- Roof of the shallow wiring tower at the back of a purge cabinet. It ties its neighbours' tops together.
- Datum: centre of the width, rear face of the back wall, top surface; y to the rear.
- Back wall: M4 screws from the front at x 0 and ±251, 18.5 mm down. A cable frame 20 mm behind shares these points.
- Side guards: M4 screws at x ±329.7, 18.5 mm down, against their rear faces at y 0.
- Frame rail: rear face y 116.5, tube 38.1 mm, centred 22 mm down, between corner posts with the same rear face. M5 rivet nuts 12 mm down, at x ±111 in the rail and ±321 in the posts. The rear cover's top edge is 22.5 mm down.
- Side skins: inner faces x ±348.8.
- Signal tower at x 300, y 50.7: 13.6 mm neck, three 8 mm spacers 120° apart on a 20 mm radius, one of them straight in front of the neck, standing on a frame bracket.
- Hoist socket at x -300, y 50.7: body 40 x 10 mm, M3 at ±23.5 mm.
- 30 a year.

The cap joins a wall in front to a frame rail behind, so it is a channel: a top 695.6 mm wide and 117.7 mm deep, a 30 mm flange down the front and a 21.5 mm lip down the back. It is 1.21 mm DC01 steel, laser cut, folded and powder coated. The two folds keep the thin top stiff when the hoist's plug is pushed in.

The front flange lies behind the back wall. Three 7.1 mm holes take pressed-in M4 standoffs, which hold the wall from one end and the cable frame from the other. Two 5.3 mm holes serve the side guards.

Four 6.5 mm holes in the rear lip take M5 screws, the inner two into the rail and the outer two into the corner posts. The lip ends 1 mm above the rear cover.

The signal tower's spacers pass through 9 mm holes with 0.5 mm round them, so its weight and any knocks go to the frame bracket. The hoist socket gets a 40.6 x 10.6 mm cutout.

The part in FreeCAD (millimetres):

```python
"""Tower cap.

The solid's origin is the brief's datum, but its x runs to the rear, y up and z across the width.
The places below are counted from the cabinet's middle and the floor; the inverse of CAP_AT brings them to the cap.
"""

import math

import FreeCAD as App
import Part
from FreeCAD import Vector

X, Y, Z = Vector(1, 0, 0), Vector(0, 1, 0), Vector(0, 0, 1)
BOTH, TRIPOD = (-1, 1), (30, 150, 270)

SHEET = 1.21
ALU = 2.28
TUBE = 38.1
CLEAR = {2.5: 2.9, 3: 3.4, 4: 4.5, 5: 5.5, 6: 6.6, 8: 9}
WIDE = {4: 5.3, 5: 6.5}  # clearance where a sheet meets the welded frame or a stack of fittings
STANDOFF_D = {3: 4.2, 4: 7.1}
WIDTH, DEPTH, HEIGHT = 700, 630, 1370
SEAM = 1
SIDE_X = WIDTH / 2
WALL_Y = 195
WALL_BACK = WALL_Y + ALU
CAP_SEAM_Z = 1348
CAP_FLANGE = 30
FRAME_X = SIDE_X - SHEET
POST_X = FRAME_X - TUBE / 2
SEAM_ROW = (-321, -111, 111, 321)
SEAM_OFFSET = 10
CAP_AT = App.Placement(Vector(0, WALL_BACK, HEIGHT), App.Rotation(Y, Z, X, "ZXY"))
WALL_SCREWS = [Vector(x, WALL_Y, 1351.5) for x in (-251, 0, 251)]
WING_TOP_SCREWS = [Vector(s * POST_X, WALL_BACK + SHEET, WALL_SCREWS[0].z) for s in BOTH]
CAP_SCREWS = [Vector(x, DEPTH / 2, CAP_SEAM_Z + SEAM_OFFSET) for x in SEAM_ROW]
TOWER_X = 300
TOWER_Y = 248
TOWER_FOOT = 5
TOWER_SPACER_D = 8
TOWER_AT, HOIST_SOCKET_AT = Vector(TOWER_X, TOWER_Y, HEIGHT), Vector(-TOWER_X, TOWER_Y, HEIGHT)
TOWER_SPACERS = [
    TOWER_AT + Vector(20 * math.cos(math.radians(a)), 20 * math.sin(math.radians(a)), TOWER_FOOT) for a in TRIPOD
]
TOWER_HOLE = 14
SCREW_LOCKS, HOIST_CUTOUT = [HOIST_SOCKET_AT + Vector(s * 23.5, 0, 0) for s in BOTH], (40.6, 10.6)  # IEC 60807-3, shell size 3


def outline(corners):
    """A face through square corners (u, v, radius)."""
    points = [Vector(u, v, 0) for u, v, r in corners]
    arcs = []
    for i, p in enumerate(points):
        r = corners[i][2]
        a = (points[i - 1] - p).normalize()
        b = (points[(i + 1) % len(points)] - p).normalize()
        arcs.append((p + a * r, p + (a + b) * (r * (1 - math.sqrt(0.5))), p + b * r))
    edges = []
    for i, (start, middle, end) in enumerate(arcs):
        edges.append(Part.LineSegment(arcs[i - 1][2], start).toShape())
        if corners[i][2]:
            edges.append(Part.Arc(start, middle, end).toShape())
    return Part.Face(Part.Wire(edges))


def drill(points, out, d, depth):
    """Cutters for holes into a face at these points; out points out of the face."""
    return [Part.makeCylinder(d / 2, depth, p, out * -1) for p in points]


# The bent sheet: inside radius SHEET
back = DEPTH / 2 - WALL_BACK
rim = CAP_SEAM_Z + SEAM / 2 - HEIGHT
section = outline([
    (back, rim, 0),
    (back, 0, 2 * SHEET),
    (0, 0, 2 * SHEET),
    (0, -CAP_FLANGE, 0),
    (SHEET, -CAP_FLANGE, 0),
    (SHEET, -SHEET, SHEET),
    (back - SHEET, -SHEET, SHEET),
    (back - SHEET, rim, 0),
])
section.translate(Vector(0, 0, SEAM - FRAME_X))
cap = section.extrude(Vector(0, 0, 2 * (FRAME_X - SEAM)))

cutters = drill(WALL_SCREWS, Y * -1, STANDOFF_D[4], ALU + SHEET)
cutters += drill(TOWER_SPACERS, Z, TOWER_SPACER_D + 1, TOWER_FOOT + SHEET)
cutters += drill(CAP_SCREWS, Y, WIDE[5], SHEET)
cutters += drill(WING_TOP_SCREWS, Y, WIDE[4], SHEET)
cutters += drill([TOWER_AT], Z, TOWER_HOLE + 1, SHEET)
cutters += drill(SCREW_LOCKS, Z, CLEAR[3], SHEET)

w, h = HOIST_CUTOUT
socket = outline([(-w / 2, -h / 2, 2), (w / 2, -h / 2, 2), (w / 2, h / 2, 2), (-w / 2, h / 2, 2)])
socket.translate(HOIST_SOCKET_AT - Z * SHEET)
cutters.append(socket.extrude(Z * SHEET))

to_cap = CAP_AT.inverse().toMatrix()
result = cap.cut([c.transformed(to_cap) for c in cutters])
Part.show(result)
```
